- Closes the upper front opening of a steel cabinet that holds a 400 kHz, 100 kW oscillator. It keeps people out and the RF field in.
- Datum: lower left corner of the opening, seen from outside. The opening is 1,030 wide and 718 high.
- Flat frame faces surround it: 60 wide left, right and above. Below, the next cover begins 46 under the opening.
- A wire-mesh gasket 24 wide and 1 thick lies between cover and frame. Contact must be pressed at least every 300 mm.
- A safety switch's tongue sits on the inside. Its 2 mm stainless steel foot has two 3.3 holes at x 960 and 976, y 23. Nothing may stand out in front of it.
- The cover comes off only with a tool, for rare service.
- 30 a year.

The field drives currents in this cover, so it should conduct well. In 5052 aluminium they flow in about 0.18 mm at 400 kHz. A 2 mm sheet is ample electrically and stiff enough to handle.

The sheet measures 1,084 x 780 mm. It laps the frame by 27 mm at the sides, 34 mm below and 28 mm above, which covers the gasket and leaves 12 mm to the next cover. It stays flat: the frame behind it gives the stiffness, and no fold disturbs the contact.

Sixteen 5.5 mm holes for M5 screws run round the rim, 15 mm from the edge. Their pitch is 263.5 mm along the long sides and 187.5 mm along the short ones. Three more holes stand among them, two at the top and one at the right.

The tongue is riveted, as stainless steel can't be welded to aluminium. Its two 3.3 mm holes are countersunk at 90° from outside, so the heads lie flush. The outline and holes are laser-cut, then the sheet is powder-coated, with the gasket's land masked.

CAD program (FreeCAD, mm):

```python
"""Upper shield.

The origin is the middle of the sheet's outer face; seen from outside, x runs to the right, y up and z toward the viewer.
The lower left corner of the opening lies at x -515, y -356.
"""

import math

import FreeCAD as App
import Part
from FreeCAD import Vector

DOWN = Vector(0, 0, -1)
BOTH = (-1, 1)


def spread(first, last, count):
    return [first + (last - first) * k / (count - 1) for k in range(count)]


def rim(wide, high, across, upward):
    """Evenly spaced points round a rectangle."""
    return [(x, y) for i, x in enumerate(spread(-wide / 2, wide / 2, across)) for j, y in enumerate(spread(-high / 2, high / 2, upward))
            if i in (0, across - 1) or j in (0, upward - 1)]


CLEAR = {2.5: 2.9, 3: 3.4, 4: 4.5, 5: 5.5, 6: 6.6, 8: 9, 10: 11, 12: 13.5, 16: 17.5}  # ISO 273, medium
OSC_L = 1150
MID_Z = 922
PARTITION_T = 2
MID_TUBE = (40, 80, 3)
RIGHT_X = PARTITION_T + OSC_L
OSC_X = RIGHT_X - OSC_L / 2
MID_TOP = MID_Z + MID_TUBE[1] / 2
SKIN_T = 2
PANEL_H, MID_SEAM = 780, 12
OSC_PANEL_W = 1084
PANEL_ZS = [MID_Z + s * (PANEL_H + MID_SEAM) / 2 for s in BOTH]
SHIELD_SCREW_IN = 15
SHIELD_EDGE, SHIELD_TOP = OSC_PANEL_W / 2 - SHIELD_SCREW_IN, PANEL_H / 2 - SHIELD_SCREW_IN
UPPER_SHIELD_SCREWS = [*rim(2 * SHIELD_EDGE, 2 * SHIELD_TOP, 5, 5), (35, SHIELD_TOP), (SHIELD_EDGE - 20, SHIELD_TOP), (SHIELD_EDGE, 30)]
TONGUE_HOLES = (16, 23)
RIVET_HOLE = 3.3
RIVET_HEAD_D = 5.6
RIVET_SINK = 90
INTERLOCK_X = 1030
TONGUE_RIVETS = [(INTERLOCK_X - OSC_X + s * TONGUE_HOLES[0] / 2, MID_TOP + TONGUE_HOLES[1] - PANEL_ZS[1])
                 for s in BOTH]  # their heads lie flush in the outer face


def rod(d, x, y, z0, z1):
    return Part.makeCylinder(d / 2, z1 - z0, Vector(x, y, z0))


def plate(wide, high, t, corner=3):
    box = Part.makeBox(wide, high, t, Vector(-wide / 2, -high / 2, -t))
    uprights = [e for e in box.Edges if e.BoundBox.ZLength > t / 2]
    return box.makeFillet(corner, uprights)


def flat_panel(wide, high, t, holes):
    panel = plate(wide, high, t)
    return panel.cut([rod(d, x, y, -t - 1, 1) for spots, d in holes for x, y in spots])


wide = OSC_PANEL_W
high = PANEL_H
holes = [(UPPER_SHIELD_SCREWS, CLEAR[5]), (TONGUE_RIVETS, RIVET_HOLE)]
rivets = TONGUE_RIVETS

panel = flat_panel(wide, high, SKIN_T, holes)
sink_depth = RIVET_HEAD_D / 2 / math.tan(math.radians(RIVET_SINK / 2))
panel = panel.cut([Part.makeCone(RIVET_HEAD_D / 2, 0, sink_depth, Vector(x, y, 0), DOWN) for x, y in rivets])

result = panel
Part.show(result)
```
